- The frame of a wire rack that stands on a toaster and warms buns. All the rack's other main wires are welded to it.
- Datum: the rack's centre, in the rim's middle plane; x along the toaster.
- On top, running along x: a handle loop of 2.5 mm wire at y = ±10, which reaches out to x = ±119, and two deck wires of 2 mm at y = ±27, which end at x = ±86.5.
- Underneath, running along y: two leg hoops of 2.5 mm wire at x = ±80.5, straight from y = -44 to 44.
- Load: 300 g of buns, at worst all at one end of the loop.
- Hot air from the slots; the rack is handled and wiped clean.
- 300,000 a year.

Every neighbour crosses this piece at right angles, above or below, so a flat rectangle of round wire gives a clean resistance weld at each crossing. I use 2.5 mm mild steel, and the whole rack is chromed after welding.

The centre lines measure 170 x 86 mm. That puts the ends 1.5 mm inside the deck wires' tips and the long sides just within the straight part of the legs. The corners have a 4 mm radius, so the long sides are straight to x = 81, and the legs at 80.5 still meet straight wire.

With 3 N at the loop's end, the near end of the rim carries 3 x 204 / 170 = 3.6 N, half at each crossing. At 33 mm from the corner, 1.8 N gives 59 Nmm, or 39 MPa. The ring's butt weld is in the middle of a long side, away from every crossing.

The part in CadQuery (millimetres):

```python
"""Rack rim."""

import cadquery as cq

WIRE = 2.5
RACK_BEND = 4
RIM_L = 85
RIM_W = 43


def ring_path(x, y, r):
    """A rectangle of wire, butt welded in the middle of a long side."""
    return (
        cq.Workplane("XY")
        .moveTo(0.05, -y)
        .lineTo(x - r, -y)
        .tangentArcPoint((r, r))
        .lineTo(x, y - r)
        .tangentArcPoint((-r, r))
        .lineTo(-x + r, y)
        .tangentArcPoint((-r, -r))
        .lineTo(-x, -y + r)
        .tangentArcPoint((r, -r))
        .lineTo(-0.05, -y)
        .wire()
    )


path = ring_path(RIM_L, RIM_W, RACK_BEND)

result = cq.Workplane("YZ", origin=(0.05, -RIM_W, 0)).circle(WIRE / 2).sweep(path)
```
